- Plug that carries three level probes through a steam tank's cover, insulates them from each other and from the earthed metal, and seals the opening.
- It sits in a steel collar on the cover. Heights are from the cover's top. The collar is 22 mm high and 54 mm outside. Its bore is 44 mm up to height 10, then tapers out to 46 mm at 13. Below it the cover has a 40 mm hole.
- An M4 set screw enters through the collar's wall at height 16.
- Three probes hang on a 19 mm circle. Each has a 4 mm threaded stem, 18 mm long, above a 6 mm rod. Washers, a tab and a lock nut take 8.1 mm of the stem. A soft sleeve, 9.6 mm outside, runs up each rod to its shoulder.
- Steam at 100 °C, 15 mbar; mineral-laden spray.
- Pulled out by hand for cleaning.
- 600 a year.

Steam, insulation and scale together point to PTFE: it takes up no water and deposits wipe off. It is turned from bar, with the probe holes drilled.

The body is 43.5 mm in the 44 bore and 45.5 mm in the wider part. A groove 38.8 mm in diameter takes a 3 mm O-ring. The room for it is (44 − 38.8) / 2 = 2.6 mm, a squeeze of about 13%. The ring passes the set screw's hole in the wider bore, so the hole can't cut it. A second groove, at the screw's height, takes the screw's tip and keeps the plug down.

Each probe has a 9.1 mm socket, 6 mm deep, from below. It squeezes the 9.6 mm sleeve and so seals the rod. Above it is a 7 mm web with a 4.1 mm hole, which leaves stem enough for the nut. A 32 mm cup shelters the terminals. The 62 mm flange overhangs the collar by 4 mm all round, for the fingers.

The part in CadQuery (millimetres):

```python
"""Sensor head. z = 0 is its underside, 2 mm above the cover's top."""

import cadquery as cq

COLLAR_H = 22
SET_SCREW_Z = 16
HEAD_D, HEAD_L, HEAD_FLANGE_D, HEAD_FLANGE_T, HEAD_CUP_D, HEAD_FLOOR = 43.5, 20, 62, 8, 32, 13  # the flange overhangs the collar, for the fingers
GROOVE_D = 38.8
GROOVE_W = 4
GROOVE_Z = 3
KEEP_D = 41
KEEP_W = 4.4
PROBE_CIRCLE = 19
COLLAR_STEP = 2
PROBE_HOLE = 4.1
SOCKET_D = 9.1
SOCKET_L = 6
SOCKET_LEAD = 0.5
KEEP_Z = SET_SCREW_Z - COLLAR_H + HEAD_L


def ring(bore, z, width):
    """A ring that cuts a groove down to the bore diameter."""
    return (
        cq.Workplane("XY", origin=(0, 0, z))
        .circle(HEAD_FLANGE_D / 2)
        .circle(bore / 2)
        .extrude(width)
    )


def probes(d, depth):
    """Pins of one diameter at the probes' places, up from the bottom."""
    return (
        cq.Workplane("XY")
        .polarArray(PROBE_CIRCLE / 2, 0, 360, 3)
        .circle(d / 2)
        .extrude(depth)
    )


head = (
    cq.Workplane("XY")
    .circle(HEAD_D / 2)
    .extrude(KEEP_Z)
    .faces("<Z")
    .edges()
    .chamfer(1)
    .faces(">Z")
    .workplane()
    .circle((HEAD_D + COLLAR_STEP) / 2)
    .extrude(HEAD_L - KEEP_Z)
    .faces(">Z")
    .workplane()
    .circle(HEAD_FLANGE_D / 2)
    .extrude(HEAD_FLANGE_T)
)

head = head.cut(ring(GROOVE_D, GROOVE_Z, GROOVE_W))
head = head.cut(ring(KEEP_D, KEEP_Z - KEEP_W / 2, KEEP_W))  # takes the set screw's tip

cup = (
    cq.Workplane("XY", origin=(0, 0, HEAD_FLOOR))
    .circle(HEAD_CUP_D / 2)
    .extrude(HEAD_L + HEAD_FLANGE_T - HEAD_FLOOR)
)
head = head.cut(cup).cut(probes(PROBE_HOLE, HEAD_FLOOR))

# each socket squeezes a sleeve, which seals the probe and keeps its washer dry
head = (
    head.cut(probes(SOCKET_D, SOCKET_L))
    .faces("<Z")
    .edges(cq.selectors.RadiusNthSelector(0))
    .chamfer(SOCKET_LEAD)
)

result = head
```
